- Four of these hold a wire-spool bracket away from a robot's turret wall, so the moving arm's motor can pass.
- The bracket's back must stand 48 mm from the wall.
- Wall: M10 threads on a rectangle 70 mm wide and 50 mm high. Bracket: 8 mm steel plate with 11 mm holes.
- Spool and holder weigh 200 N, centred 125 mm out from the wall and 181 mm to the side of the pattern's middle.
- The turret swings and stops all day, so the joint must not work loose.
- Workshop air, some splashes.
- 1,200 pieces a year.

The spool's overhang pulls on each upper screw with 200 × 125 / 50 / 2 = 250 N. That is small beside the preload of an M10 screw, so the spacer's real job is to take the clamping force without yielding.

A tube 22 mm across with an 11 mm bore has 285 mm² of section. At about 25 kN of preload that is 88 MPa, well under the 235 MPa yield of S235. Steel suits it better than plastic, which would creep and let the screws slacken.

It is turned from bar, drilled through and faced to 48 mm; the four must match in length, or the bracket is pulled crooked. Its blackened finish falls short: oiled, it is enough for workshop air, but splashes wash the oil off, and dry, it would soon rust. It must be zinc-plated instead, about 8 µm thick, which hardly alters the length.

The model, in CadQuery:

```python
"""Stand spacer."""

import cadquery as cq

CLEAR = {3: 3.4, 4: 4.5, 5: 5.5, 6: 6.6, 8: 9, 10: 11, 16: 18}
STAND_SPACER = (22, 48)  # across and long; four of them set the bracket off, so that the arm's motor passes it when the arm leans right back

size = STAND_SPACER
m = 10

tube = cq.Workplane("XY").circle(size[0] / 2).circle(CLEAR[m] / 2).extrude(size[1])

result = tube
```
